Eight UV tubes stand in a ring on a robot's tower. Design the plate that carries their holders; one is needed at each end of the tubes, 40 a year.

From the tower's axis, angles from the robot's left towards its rear:
- **Holders:** eight, on a 230 mm circle from 22.5°, bodies 23 mm, each with two M3 screws 34 mm apart along the circle.
- **Lower end:** six M6 bolts on 136 mm from 0° hold the mast. Four M6 screws on 186 mm from 45° go into pillars below.
- **Upper end:** four M4 screws on 186 mm from 22.5° go into the mast's head. Four more M4 pass through at 45° to the hood.
- **Leads:** keep a 100 mm hole in the middle. The upper end needs an M4 earth screw, 75 mm out at 90°.

The hood is 266 mm inside. A push of 50 N may act 970 mm above the lower plate.

The two ends share the lamp pattern, and their other holes do not collide. One plate with all of them therefore serves both places, and 40 alike are cut instead of two sorts of 20.

It is laser cut from 4 mm 6061-T6, 265 mm across to fit the hood, then tapped. The holders' bodies pass through 23.5 mm holes. The M3 and earth threads are cut straight into the plate, which spares loose nuts beside the wiring. The four holes at 45° are 6.6 mm, for the pillars' M6 below; the hood's M4 pass through the same holes above.

The lower end decides the thickness. The push gives 50 × 0.97 = 48.5 N m. Along a diagonal only two pillars resist it, 186 mm apart, with 261 N each. A pillar is 32.5 mm from the nearest bolt. On a strip 30 mm wide that makes 261 × 32.5 / 80 = 106 N/mm², under half of yield.

The part in CadQuery (millimetres):

```python
"""Lamp plate."""

import math
import cadquery as cq

LAMPS, LAMP_R, LAMP_START = 8, 115, 22.5
LAMP_END_D = 23
HOLDER_PITCH = 34
LAMP_PLATE_D, LAMP_PLATE_T = 265, 4
HEAD_SCREW_R = 93
BOLT_R = 68
BOLTS = 6
WAY_D = 100
HEAD_EARTH_AT = (0, 75)
CLEAR = {3: 3.4, 4: 4.5, 5: 5.5, 6: 6.6}

HOLDER_SCREW_R = math.hypot(LAMP_R, HOLDER_PITCH / 2)
HOLDER_SCREW_TURN = math.degrees(math.atan2(HOLDER_PITCH / 2, LAMP_R))

plate = (
    cq.Workplane("XY")
    .circle(LAMP_PLATE_D / 2)
    .circle(WAY_D / 2)
    .extrude(LAMP_PLATE_T)
    .polarArray(LAMP_R, LAMP_START, 360, LAMPS)
    .circle((LAMP_END_D + 0.5) / 2)
    .cutThruAll()
    .polarArray(HOLDER_SCREW_R, LAMP_START + HOLDER_SCREW_TURN, 360, LAMPS)
    .circle(3 / 2)
    .cutThruAll()
    .polarArray(HOLDER_SCREW_R, LAMP_START - HOLDER_SCREW_TURN, 360, LAMPS)
    .circle(3 / 2)
    .cutThruAll()
    .polarArray(BOLT_R, 0, 360, BOLTS)
    .circle(CLEAR[6] / 2)
    .cutThruAll()
    .polarArray(HEAD_SCREW_R, 45, 360, 4)
    .circle(CLEAR[6] / 2)
    .cutThruAll()
    .polarArray(HEAD_SCREW_R, LAMP_START, 360, 4)
    .circle(CLEAR[4] / 2)
    .cutThruAll()
    .pushPoints([HEAD_EARTH_AT])
    .circle(4 / 2)
    .cutThruAll()
)

result = plate
```
